Pivot on which the motor head of an oscillating table fan turns, 40 degrees each way, about six times a minute. Heights are from the upper face of the steel motor bracket.

- Fixed for good in the bracket: 3 mm sheet, 10.1 mm hole. The motor is 5 mm above.
- Turns in a plastic neck: bore 10.2 mm, from 5 mm down to a floor 50 mm down. A washer between bracket and neck carries the head's weight.
- A blunt 4 mm screw comes in from the side, its axis 42 mm down and its tip 4 mm from the pivot's axis. It must keep the head from lifting out, yet let it turn.
- Worst load: 50 N on the guard's rim, which bends the pivot with 13 N m at the bore's mouth.
- Dry indoor use; 100,000 a year.

Bending settles the diameter. At the bore's mouth, 13 N m on a 10 mm round section gives 13,000 / 98 = 133 MPa, which low-carbon steel carries.

I choose cold-heading steel C10C because it upsets well and welds to the bracket. The head is 17 mm across and 3 mm thick, which leaves 2 mm under the motor. It takes only 8.7 mm of 10 mm wire, so one blow forms it. A projection weld under the head fixes it, and zinc plating follows the welding. A flat underside would meet the flat bracket over 147 mm², so the current would spread and the weld could not be trusted. The head therefore has a ring projection underneath, 13.5 mm in mean diameter, 1.5 mm wide at its foot and 0.8 mm high; the same blow forms it from 0.3 mm more wire. The weld squashes the ring: its 25 mm³, spread under the head, is 0.2 mm thick, and the groove below has 0.5 mm to spare on each side of the screw.

The shank is 49 mm long and ends 1 mm above the bore's floor, so the washer carries the weight, not the tip.

A turned groove, 7 mm across and 5 mm wide, is centred 42 mm down. The screw's tip reaches 1 mm inside the shank's surface but stays 0.5 mm off the groove's floor. It blocks lifting without rubbing on the floor. The 4.5 mm collar below the groove takes the pull.

CAD program (CadQuery, mm):

```python
"""Swivel stud."""

import cadquery as cq

BRACKET_T = 3
BRACKET_Z = -45
STUD_D = 10
STUD_L = 49
STUD_HEAD = 17
STUD_HEAD_T = 3
RING_D = 13.5  # weld projection under the head, mean diameter
RING_W = 1.5
RING_H = 0.8
GROOVE_Z = -84
GROOVE_D = 7
GROOVE_W = 5
GROOVE_AT = GROOVE_Z - BRACKET_Z - BRACKET_T

stud = (
    cq.Workplane("XY")
    .circle(STUD_HEAD / 2)
    .extrude(STUD_HEAD_T)
    .faces("<Z")
    .workplane()
    .circle(STUD_D / 2)
    .extrude(STUD_L)
    .faces("<Z or >Z")
    .edges()
    .chamfer(0.5)
)

groove = (
    cq.Workplane("XY", origin=(0, 0, GROOVE_AT - GROOVE_W / 2))
    .circle(STUD_D)
    .circle(GROOVE_D / 2)
    .extrude(GROOVE_W)
)

# drawn as forged; the weld to the bracket squashes it
ring = (
    cq.Workplane("XZ")
    .polyline([((RING_D - RING_W) / 2, 0), (RING_D / 2, -RING_H), ((RING_D + RING_W) / 2, 0)])
    .close()
    .revolve(360, (0, 0, 0), (0, 1, 0))
)

result = stud.cut(groove).union(ring)
```
